- Carries three upright gas lines on the back of an instrument, so that they can be built and leak tested on the bench and fitted as one.
- Datum: y from the cabinet's middle, z from the lower edge of a window in the rear panel. The window spans y −110 to 72 and is 346 high.
- The rear panel has M3 threads at y −120 and 82, z −15, 215 and 415. Their screws also earth the plate, since there is 230 V in the cabinet.
- A fan begins at y 95. The cabinet's top edge is at z 456.
- Lines at y −84, −28 and 28. Each has a flow controller at z 139 (two M4 threads, diagonal, 34.5 up and 9 across from its middle) and valves at z 28.5 and 249.5 (likewise, 6.5 and 6.5).
- Into the cabinet, for each line: an outlet fitting 18.4 across at z 326; 28 further toward +y, a 4 mm air tube at z 249.5 and an M12 cable gland at z 152.
- Weight 40 N, hose tug 50 N. 30 a year.

Everything on this plate is a hole in a known place, so it is one flat sheet of 2 mm aluminium 5052, cut by laser and powder coated. The coat is masked under the heads of the six M3 screws, which earth the plate. Nothing is folded or drilled afterwards.

It measures 218 x 477, from y −128 to 90. It overlaps the window by 18 at each side, which gives the screws an edge to bear on and shuts the opening, and it stops 5 short of the fan. Six M3 screws share the 40 N of weight and the hose's tug.

Each line stands on six M4 screws from behind, through 4.5 holes, so 18 in all.

The outlets pass holes of 20, wide enough for a fitting of 18.4. The plate can therefore be offered up with its lines complete. Air tubes get 8 mm holes with grommets, and the cable glands 12.2.

The part in FreeCAD (millimetres):

```python
"""Gas plate, with its outer face on z = 0 and z running into the cabinet.

x is the brief's y, and y is the brief's z plus 445.
"""

import FreeCAD as App
import Part
from FreeCAD import Vector

HEIGHT = 901
T = 2  # thickness of the sheet
COVER_R = 4
ROOF_Z = HEIGHT - 2 * T
GASKET = 0.7
CLEAR = {3: 3.4, 4: 4.5, 5: 5.5, 6: 6.6}
TUBE_HOLE = 8
GLAND_HOLE = 20
AIR_ELBOW_Z = 7
FREE_PLAY = 0.2
STICK_Y = (-84, -28, 28)  # nitrogen and two reactants, side by side
VALVE_HALF = 35.3
MFC_HALF = 74.5
MFC_Z = 584
GAS_Z = 771
STICK_PITCH = MFC_HALF + GASKET + VALVE_HALF
GAS_AIR_PORT = (21, 33)
GAS_PLATE_Y = (-128, 90)
GAS_PLATE_Z = 420
CABLE_GLAND = {"thread": 12, "flats": 15, "barrel": 14, "mouth": 17}


def both(size, about=0):
    return about - size, about + size


def grid(*axes):
    """Every combination of the coordinates; each is a number or several."""
    us, vs = [a if isinstance(a, (tuple, list)) else (a,) for a in axes]
    return [(u, v) for u in us for v in vs]


GAS_PLATE_HOLES = grid((GAS_PLATE_Y[0] + 8, GAS_PLATE_Y[1] - 8), (430, 660, 860))
VALVE_FEET, MFC_FEET = [(-6.5, -6.5), (6.5, 6.5)], [(-34.5, -9), (34.5, 9)]  # MFC foot, 69 x 18
STICK_FEET = MFC_FEET + [(at + u, v) for at in both(STICK_PITCH) for u, v in VALVE_FEET]
STICK_WAYS = [y + GAS_AIR_PORT[0] + AIR_ELBOW_Z for y in STICK_Y]
STICK_GLANDS, STICK_GROMMETS = grid(STICK_WAYS, MFC_Z + 13), grid(STICK_WAYS, MFC_Z + STICK_PITCH)


def rod(d, z0, z1, at):
    return [Part.makeCylinder(d / 2, z1 - z0, Vector(u, v, z0)) for u, v in at]


def slab(w, h, corner, z0, z1, at):
    box = Part.makeBox(w, h, z1 - z0, Vector(at[0] - w / 2, at[1] - h / 2, z0))
    uprights = [e for e in box.Edges if e.BoundBox.ZLength > (z1 - z0) / 2]
    return box.makeFillet(corner, uprights)


plate = slab(GAS_PLATE_Y[1] - GAS_PLATE_Y[0], ROOF_Z - GAS_PLATE_Z, COVER_R, 0, T, (sum(GAS_PLATE_Y) / 2, (GAS_PLATE_Z + ROOF_Z) / 2))
holes = rod(CLEAR[3], -1, T + 1, GAS_PLATE_HOLES)
holes += rod(CLEAR[4], -1, T + 1, [(y + v, MFC_Z + u) for y in STICK_Y for u, v in STICK_FEET])
holes += rod(GLAND_HOLE, -1, T + 1, grid(STICK_Y, GAS_Z))
holes += rod(TUBE_HOLE, -1, T + 1, STICK_GROMMETS)
holes += rod(CABLE_GLAND["thread"] + FREE_PLAY, -1, T + 1, STICK_GLANDS)

result = plate.cut(holes)
Part.show(result)
```
